This link ties the forearm of a model rover's arm to a pair of swinging lugs, as on a digger, and ends the elbow's downward travel. The datum is its pin in the forearm.

- Both pins are 2.5 mm wooden dowels, 18.0 mm apart. The link must swing freely on both.
- It runs between paired plates that are 2.2 mm apart.
- A round spacer of radius 3.2 mm sits on the elbow, in the same layer as the link and 10 mm from the datum.
- At the end of travel, the line from the datum to the elbow makes 72° with the line to the other pin. The link must then rest against the spacer.
- Its load is finger pressure at that stop; forearm and tool weigh only a few grams.
- One per rover, so 20,000 a year, for use in dry rooms.

A plain bar would join the two pins, but could not stop the elbow. So the link gets a second, shorter leg from the same pin: a heel that reaches down beside the elbow.

The heel's face is cut to the spacer's own 3.2 mm radius. At the end of travel it beds on the spacer along an arc, instead of denting it at one point.

I use 2 mm plywood, cut by laser, which leaves 0.1 mm free on each side in the 2.2 mm gap. Both holes are 2.7 mm, 0.2 over the dowels, because this link should add no friction to the arm. The bar is 5.8 mm wide. The boss at the forearm has a radius of 3.6 mm, since both legs meet there, and the other end 3.2. That leaves at least 1.8 mm of wood round each hole.

CAD program (CadQuery, mm):

```python
"""Arm stay, drawn where it sits in the rover's side view: x forward, y up. The datum, its pin in the forearm, is HORN_EYE, at (91.5, 67.3)."""

import math
import cadquery as cq


def step(start, length, angle):
    """The point that lies length away from start, at that angle."""
    return start[0] + length * math.cos(math.radians(angle)), start[1] + length * math.sin(math.radians(angle))


PLY = 2.0  # measured for each batch of sheet
PLAY = 0.1  # all round a dowel, in a hole that swings freely on it
DOWEL_D = 2.5
SHEET = cq.Plane(origin=(0, 0, -PLY / 2))  # every plate lies evenly about its own middle plane
SHOULDER = (73.3, 43)
UPPER_L, UPPER_ANGLE = 28, 34
LUG_L, LUG_ANGLE = 12.5, 60  # from the shoulder to the lugs' eye
HORN_L, HORN_ANGLE = 10, 120
ELBOW = step(SHOULDER, UPPER_L, UPPER_ANGLE)
LUG_EYE = step(SHOULDER, LUG_L, LUG_ANGLE)
HORN_EYE = step(ELBOW, HORN_L, HORN_ANGLE)
STAY_HEEL, HEEL_R = step(ELBOW, 4.5, 180), 1.8  # it meets the elbow's spacer and ends the elbow's travel
BOSS_R = 3.6
EYE_R = 3.2
STRUT_R = 2.9


def disc(centre, radius):
    return cq.Workplane(SHEET).moveTo(*centre).circle(radius).extrude(PLY)


def free_eyes(*centres):
    """Holes that swing freely on a dowel."""
    return cq.Workplane(SHEET).pushPoints(centres).circle(DOWEL_D / 2 + PLAY).extrude(PLY)


def bar(a, radius_a, b, radius_b):
    """A link with a round end about each of two points."""
    angle = math.degrees(math.atan2(b[1] - a[1], b[0] - a[0]))
    flare = math.degrees(math.acos((radius_a - radius_b) / math.dist(a, b)))
    corners = [step(a, radius_a, angle + flare), step(a, radius_a, angle - flare), step(b, radius_b, angle - flare), step(b, radius_b, angle + flare)]
    return (
        cq.Workplane(SHEET)
        .moveTo(*corners[0])
        .threePointArc(step(a, -radius_a, angle), corners[1])
        .lineTo(*corners[2])
        .threePointArc(step(b, radius_b, angle), corners[3])
        .close()
        .extrude(PLY)
    )


result = (
    bar(LUG_EYE, STRUT_R, HORN_EYE, STRUT_R)
    .union(disc(LUG_EYE, EYE_R))
    .union(bar(HORN_EYE, BOSS_R, STAY_HEEL, HEEL_R))
    .cut(disc(ELBOW, EYE_R))
    .cut(free_eyes(LUG_EYE, HORN_EYE))
)
```
